To measure a robot's travel, a disc on each wheel axle interrupts two light beams and must yield 144 counts a turn in both directions. The axle offers a 16 mm diameter that ends at an 18 mm shoulder. Both beams run parallel to the axle, 12 mm above its centre and 3.5 mm to either side. They cross 5 mm wide gaps whose roof is 17.9 mm above the centre, and whose middle lies 0.4 mm from the shoulder's face, on the side of the 16 mm diameter. The interrupters switch on the edge of their beam, so a slot looks wider to them than it is. The axle turns at 100 rpm, indoors, and 200 discs are needed a year.

Two beams give four states per slot, so 144 counts need 36 slots, 10° apart. The beams lie 12.5 mm from the centre and 32.5° apart. That is 3¼ slot pitches, the quarter-step that tells forward from backward.

I laser-cut the disc from 0.8 mm black ABS. It carries no load, and a cutting file needs no tooling. It leaves about 2 mm on each side in the 5 mm gaps.

The slots are 0.7 mm wide on a 2.18 mm pitch. Slots as wide as the bars would seem too wide to these interrupters and could lose one of the four states. This needs a count check on each axle.

A 16.15 mm bore centres the disc on the axle, and it is glued to the shoulder. The 31 mm outside diameter stays 2.4 mm below the gaps' roof.

The model, in build123d:

```python
"""Encoder disc."""

from build123d import *

COUPLING_D = 16
DISC_D, DISC_T, DISC_BORE, DISC_SLOTS, DISC_SLOT_R, DISC_SLOT_L = 31, 0.8, COUPLING_D + 0.15, 36, 12.5, 3.4
DISC_SLOT_W = 0.7  # narrower than the bars, as the interrupters switch on the edge of their beam

with BuildPart() as disc:
    with BuildSketch():
        Circle(DISC_D / 2)
        Circle(DISC_BORE / 2, mode=Mode.SUBTRACT)
        with PolarLocations(DISC_SLOT_R, DISC_SLOTS):
            Rectangle(DISC_SLOT_L, DISC_SLOT_W, mode=Mode.SUBTRACT)
    extrude(amount=DISC_T)

result = disc.part
```
